- Suspension arm of a 100 kg cart, with a drive wheel behind its pivot and a castor ahead.
- Datum: the pivot axis, at the arm's mid-plane.
- Pivot: two bushes, 20 mm outside, with 11 mm shanks and 3 mm flanges, between cheeks 30.6 mm apart.
- Wheel axle: 16 mm, with flats 14 mm apart above and below; 125 mm behind, 49 mm below. A cap clamps it from below with four M6 screws, 6 mm either side and 16 mm fore and aft.
- Castor plate: top 13 mm below, rear edge 42 mm ahead; M6 screws 6 mm either side, 50 and 70 mm ahead.
- Spring plunger, 26 mm across: pushes up 64 mm behind, 4 mm above.
- Stops: 20 mm across, 28 mm ahead and behind, tops 20 mm below. Swing 4.5°.
- Loads: tyre 270 N, 51 mm outboard; castor 330 N, 21 mm outboard, 141 ahead; braking 86 N, 119 mm below.
- 600 a year.

Bore, axle seat and castor seat must agree, so I mill the arm from one flat bar of 6061-T6 instead of welding it. Three set-ups do it: outline and bore, the second face, then the seats.

The arm is 24 mm thick. With the bush flanges it fills the cheeks to 0.6 mm.

The flat underside is 17 mm below the axis, 3 mm above the stops, and meets their far edges at 4.5°. Behind it an arch clears the plunger, and the back rises to leave 20 mm of metal above. There 270 N x 76 mm plus 86 N x 133 mm gives 32 N m, about 20 MPa. At the toe's first screws, 330 N x 91 mm makes about 60.

The heel drops to the axle. Its 16.1 mm groove is 6 mm deep, which leaves a 2 mm gap to the cap, so the screws squeeze the flats. Under the toe, a step locates the castor plate's rear edge.

The model, in CadQuery:

```python
"""Rocker. The motor's axle is clamped under its heel, the castor's shoe is screwed under its toe, and the spring's plunger stands in its arch."""

import math
import cadquery as cq

SIDES = (1, -1)  # left, right
PITCH = {3: 0.5, 4: 0.7, 5: 0.8, 6: 1, 8: 1.25, 16: 1, 19: 1}


def tan(degrees):
    return math.tan(math.radians(degrees))


def both(*spots):
    """Each (x, y) on the left side and on the right."""
    return [(side * x, y) for side in SIDES for x, y in spots]


SHEET = 3
PLATE = 8
BASE_Z = 80
BASE_TOP = BASE_Z + SHEET
CASTOR_H = 100
WHEEL_R = 70
AXLE_D = 16
AXLE_FLATS = 14
PIVOT_Y, PIVOT_Z = -125, 119
ARM_W, ARM_UNDER, ARM_OVER, ARM_HUMP = 24, 17, 17, 24
CLAMP_L = 52
CLAMP_GAP = 2
CLAMP_Z = WHEEL_R - PIVOT_Z + CLAMP_GAP / 2
GROOVE_W, GROOVE_DEEP = AXLE_D + 0.1, (AXLE_FLATS - CLAMP_GAP) / 2
CLAMP_SCREWS, CLAMP_TAP, CLAMP_DRILL = both((6, -16), (6, 16)), 15, 19
SHOE, SHOE_HEEL, SHOE_SCREWS = (82, 72, 6), -42, both((6, -50), (6, -70))  # the castor's shoe butts against a step under the rocker's toe
SHOE_Z = CASTOR_H + SHOE[2] - PIVOT_Z
TOE_Y, TOE_Z = -79, 3
BUSH_OD = 20
SPRING_FITTED = 28
SPRING_Z = BASE_TOP + PLATE
PLUNGER_HEAD_H = 3
PLUNGER_TIP = (10, 1)
ARCH_Y, ARCH_Z = (40, 90), SPRING_Z + SPRING_FITTED + PLUNGER_HEAD_H + PLUNGER_TIP[1] - PIVOT_Z
LEAD_IN = 0.5


def rounded(*corners):
    """A polygon of (u, v) or (u, v, radius) corners."""
    points = [corner[:2] for corner in corners]
    outline = cq.Sketch().polygon(points + points[:1])
    for u, v, radius in (corner for corner in corners if len(corner) == 3):
        outline = outline.reset().vertices(cq.selectors.NearestToPointSelector((u, v, 0))).fillet(radius)
    return outline.reset()


def turned(*corners):
    """(radius, z) corners, revolved about z."""
    return cq.Workplane("XZ").polyline(corners).close().revolve(360, (0, 0), (0, 1))


def tapped_hole(d, tapped, drilled):
    """A blind hole from z = 0 upward; drilled is the depth of the drill's point."""
    core = (d - PITCH[d]) / 2
    return turned((0, 0), (d / 2, 0), (d / 2, tapped), (core, tapped), (core, drilled - core / tan(59)), (0, drilled))


def rocker_outline():
    front, back = -PIVOT_Y - CLAMP_L / 2, -PIVOT_Y + CLAMP_L / 2
    return rounded((TOE_Y, -ARM_UNDER), (ARCH_Y[0], -ARM_UNDER, 1), (ARCH_Y[0], ARCH_Z, 9), (ARCH_Y[1], ARCH_Z, 9), (front, CLAMP_Z, 2), (back, CLAMP_Z, 2),
                   (back, -18, 12), (104, ARM_HUMP, 30), (30, ARM_HUMP, 40), (-10, ARM_OVER, 20), (SHOE_HEEL, TOE_Z, 12), (TOE_Y, TOE_Z, 2))


def reamed_hole(d, length):
    """A bore along z, centred on the origin, with a lead-in at each mouth."""
    r, z = d / 2, length / 2
    return turned((0, -z), (r + LEAD_IN, -z), (r, LEAD_IN - z), (r, z - LEAD_IN), (r + LEAD_IN, z), (0, z))


shoe_step = cq.Workplane("XY", origin=(0, TOE_Y, SHOE_Z - SHOE[2])).box(ARM_W, SHOE_HEEL - TOE_Y, SHOE[2], centered=(True, False, False))
groove = cq.Workplane("XY", origin=(0, -PIVOT_Y, CLAMP_Z)).box(ARM_W, GROOVE_W, GROOVE_DEEP, centered=(True, True, False))

rocker = (
    cq.Workplane("YZ")
    .placeSketch(rocker_outline())
    .extrude(ARM_W / 2, both=True)
    .cut(reamed_hole(BUSH_OD, ARM_W).rotate((0, 0, 0), (0, 1, 0), 90))
    .cut(shoe_step)
    .copyWorkplane(cq.Workplane("XY", origin=(0, 0, TOE_Z)))
    .pushPoints(SHOE_SCREWS)
    .hole(6)
    .cut(groove)
)
for x, y in CLAMP_SCREWS:
    rocker = rocker.cut(tapped_hole(6, CLAMP_TAP, CLAMP_DRILL).translate((x, y - PIVOT_Y, CLAMP_Z)))

result = rocker
```
